Users must be able to slide an end switch along the stage's rail and fix it with one screw, without its tilting. We ship four of these carriers with every stage, so 12,000 a year.

The rail's side is flat, with a T-slot whose mouth is 6.2 mm wide between lips 1.8 mm thick. An M5 hammer nut goes into the slot and, once turned, takes up 5.8 mm along the mouth. The screw is an M5 x 8 cap head. The slotted optical switch has a 5 mm gap and two holes 7 mm apart, square to the slot and centred on it, for M3 screws. A flag 1 mm thick on the carriage passes through the gap, level with the slot's middle, so the switch has to stay level within about 1 degree while the screw is still slack. Loads are slight.

To stay level on one slack screw, the plate has to key into the slot. A T-section in 6063-T6 does that: a plate 13 mm wide and 3 mm thick with a 5.9 mm rib under it, extruded and sawn.

The rib is 1.6 mm deep, which keeps it within the 1.8 mm lips. Its middle 25 mm is milled away to make room for the nut, which leaves a tenon at each end. With 0.3 mm of play over 33.5 mm, the plate can tilt by about 0.5 degree.

The plate is 30 mm long, plus a thinner tab of 3.5 mm that lengthens one tenon. The M3 threads for the switch sit in the middle. An M5 hole lies 9 mm to either side, so the screw can go at whichever end is free.

CAD program (CadQuery, mm):

```python
"""Sensor plate."""

import cadquery as cq

CLEAR = {3: 3.4, 4: 4.5, 5: 5.5}
RAIL_EDGE_R = 0.4
SLOT_OPEN = 6.2
PLATE_L, PLATE_W, PLATE_T, PLATE_R, PLATE_HOLE_X, PLATE_SINK_D = 30, 13, 3, 1, 9, 6.3
TAB_L, TAB_W, TAB_T, TAB_R = 3.5, SLOT_OPEN - 0.3, 1.5, 1.5
TENON_H, TENON_GAP = 1.6, 25  # under the tab and the far end; they key the plate in the T-slot, clear of its nut
SENSOR_HOLES = 7
SIDES = (-1, 1)


def mirrored(half):
    """A whole outline from its right half."""
    return half + [(-u, v) for u, v in reversed(half)]


section = mirrored([(TAB_W / 2, -TENON_H), (TAB_W / 2, 0), (PLATE_W / 2, 0), (PLATE_W / 2, PLATE_T)])
outline = cq.Workplane("XY").box(PLATE_L, PLATE_W, 2 * PLATE_T).edges("|Z").fillet(PLATE_R)
tab = (
    cq.Workplane("XY", origin=(PLATE_L / 2, 0, 0))
    .box(2 * TAB_L, TAB_W, 2 * PLATE_T)
    .edges("|Z")
    .fillet(TAB_R)
)

plate = (
    cq.Workplane("YZ", origin=(-PLATE_L / 2, 0, 0))
    .polyline(section)
    .close()
    .extrude(PLATE_L + TAB_L)
    .edges("|X and <Z")
    .fillet(RAIL_EDGE_R)
    .intersect(outline.union(tab))
    .cut(
        cq.Workplane("XY", origin=(PLATE_L / 2, 0, TAB_T))
        .box(TAB_L, PLATE_W, PLATE_T, centered=(False, True, False))
    )
    .cut(
        cq.Workplane("XY", origin=(0, 0, -TENON_H))
        .box(TENON_GAP, PLATE_W, TENON_H, centered=(True, True, False))
    )
)
plate = (
    plate.faces(">Z")
    .workplane(origin=(0, 0, PLATE_T))
    .pushPoints([(s * PLATE_HOLE_X, 0) for s in SIDES])
    .cskHole(CLEAR[5], PLATE_SINK_D, 90)
)
plate = (
    plate.faces(">Z")
    .workplane(origin=(0, 0, PLATE_T))
    .pushPoints([(0, s * SENSOR_HOLES / 2) for s in SIDES])  # M3 for the sensor
    .hole(3)
)

result = plate
```
